Each leg of a walking toy hangs from a carrier that slides fore and aft on two rods. This is the upper one.

It spans a plastic housing made in two halves. Measured from the seam, each half has a blind socket whose mouth is 22.4 mm away and whose floor is 26 mm away. The rod must stay fixed in the rear half, and must never hold the seam open. Sockets and carrier will be bored to suit your diameter.

The carrier's bush is 28 mm long, touches only on 4.5 mm at each end, and moves 8 mm each way from the middle. A sideways pull on the foot presses it sideways on the rod with 250 N; a pull fore or aft presses its ends up and down with 365 N each. The slide is greased and used indoors. Two go into each toy, so 100,000 a year.

Bending sets the diameter. The bush passes 125 N through each of its ends, 11.75 mm from the middle. If the rod is held halfway down its sockets, 24.2 mm from the middle, each load has a lever of 12.45 mm: 1,560 N mm. With the bush 6 mm off the middle it rises to 1,730. A 3 mm rod would see 650 MPa, above the 500 or so at which drawn C45 yields. At 4 mm it is 276 MPa. A pull fore or aft is worse: at the end of the stroke it bends the rod with 3,620 N mm, about 580 MPa, so the rod may stay slightly bent. That is to be tested.

The floors are 52 mm apart. The rod is 51.5 mm long: pressed home in the rear half, it ends 0.5 mm short of the front floor, and the housing closes on its seam.

Drawn steel wire is already round and smooth enough to slide on, so the rod is only cut to length and chamfered by 0.3 mm at both ends. The chamfers lead it into the press fit and through the bush. The grease also keeps rust off.

The model, in build123d:

```python
"""Long guide rod. Along z, from the end that is pressed into the rear half; the seam lies at z = 26."""

from build123d import *

LEAD_IN = 0.3
GUIDE_D = 4
GUIDE_SPANS = (42, 52)
GUIDE_END_PLAY = 0.5  # a rod is pressed home in the back and stays off the front's floor, so that the housing closes on its seam
GUIDE_LS = [span - GUIDE_END_PLAY for span in GUIDE_SPANS]
ON_BASE = (Align.CENTER, Align.CENTER, Align.MIN)
d = GUIDE_D
length = GUIDE_LS[1]
lead = LEAD_IN

with BuildPart() as part:
    Cylinder(d / 2, length, align=ON_BASE)
    chamfer(part.edges().filter_by(GeomType.CIRCLE), lead)

result = part.part
```
